- Shields the metal end of a stroke switch from acid fume and splashes on the outside of a chemical pump.
- Datum: the flat end plate that the switch is screwed through.
- The switch stands 22.5 mm proud, threaded M12 × 1 over its whole length.
- Its lock nut lies on the plate: 17 mm across flats, 4 mm high.
- A 4 mm cable leaves the middle of the switch's end and must pass straight out.
- No load beyond handling. It comes off by hand for service.
- 400 a year.

The switch already offers a thread, so the cover screws onto it and needs no fastener of its own. It is turned from PP rod, which stands the fume, with a stock drill and an M12 × 1 tap.

The open end is bored 20 mm across and 5 mm deep. That swallows the lock nut, whose corners measure 19.6 mm, and lets the rim meet the plate. The thread runs from there to 25 mm deep, which leaves 2.5 mm beyond the end of the switch, so the rim closes on the plate first.

The last 6 mm keeps the plain 11 mm tapping bore as the way out for the cable. It is much wider than the cable, so some fume can still get in; the cover is a shield, not a seal. Outside it is a plain 23.5 mm cylinder, 31 mm long, which leaves 1.75 mm of wall round the nut.

CAD program (CadQuery, mm):

```python
"""Sensor cover."""

import cadquery as cq

SENSOR_THREAD = (12, 1)
LEAD = 1.2
COVER_D = 23.5
COVER_L = 31
COVER_BORE, COVER_RECESS, COVER_TAPPED = 20, 5, 25


def disc(d, height):
    return cq.Workplane("XY").circle(d / 2).extrude(height)


def core(thread):
    """The tap drill of a metric thread."""
    return round(thread[0] - thread[1], 1)


cover = (
    disc(COVER_D, COVER_L)
    .faces(">Z")
    .edges()
    .chamfer(LEAD)
    .cut(disc(COVER_BORE, COVER_RECESS))
    .cut(disc(SENSOR_THREAD[0], COVER_TAPPED))
    .cut(disc(core(SENSOR_THREAD), COVER_L))  # smooth where the cable leaves
)

result = cover
```
